This is the fixed half of a small AC contactor's magnet. A coil of 8,500 turns for 600 V, 60 Hz sits in a square cup, 37.6 mm outside with a bore of 14.3 mm, that goes over the middle of the part. The moving half is drawn down onto it through 5 mm; its three poles are 8, 14 and 8 mm wide with 12 mm between them, and 14 mm deep. The part lies in a housing pocket of 54.2 x 14.2 mm. Two copper rings, 1.5 mm thick, must be held in the outer pole faces, each round part of a pole, with the ring's inner bar 22.5 mm from the centre line, to stop hum. The magnet must let go when the current stops. Indoors, warm; 1,500 a year.

Alternating flux would heat a solid core, so this one is a stack of 0.5 mm laminations in M400-50A, stamped to one outline and interlocked in the die to a depth of 14 mm.

The outline is an E, 54 mm wide and 24 mm high, that matches the moving half. Peak flux is 600 x 1.414 / (377 x 8,500) = 0.26 mWb. In the 14 x 14 mm middle leg that is 1.35 T, below saturation. The outer legs and the yoke carry half each, so 8 mm is enough: 1.18 T.

The middle leg is 0.2 mm shorter than the outer two. That small gap remains when the magnet is shut and keeps leftover magnetism from holding it.

Each outer pole face has a dovetail slot, 2 mm deep and 2.6 mm wide at the bottom, into which a ring's bar is staked. The pole faces are ground, so that the halves meet flat and run quietly.

The part in CadQuery (millimetres):

```python
"""Core."""

import cadquery as cq

CORE_W, STACK, YOKE, WINDOW, CORE_H = 54, 14, 8, 12, 24  # E laminations
SHADE_X = 22.5
SHADE_SLOT = (2.6, 2)


def e_lamination(height):
    """An E sketch, legs up."""
    return (
        cq.Sketch()
        .push([(0, height / 2)])
        .rect(CORE_W, height)
        .reset()
        .push([(side * (STACK + WINDOW) / 2, YOKE + height / 2) for side in (-1, 1)])
        .rect(WINDOW, height, mode="s")
        .reset()
    )


profile = (
    e_lamination(CORE_H)
    .push([(SHADE_X, CORE_H - 1), (-SHADE_X, CORE_H - 1)])
    .trapezoid(*SHADE_SLOT, 81.5, mode="s")
    .reset()
    .push([(0, CORE_H)])  # air gap against sticking
    .rect(STACK + 2, 0.4, mode="s")
    .reset()
)

core = cq.Workplane("XZ").placeSketch(profile).extrude(STACK / 2, both=True)

result = core
```
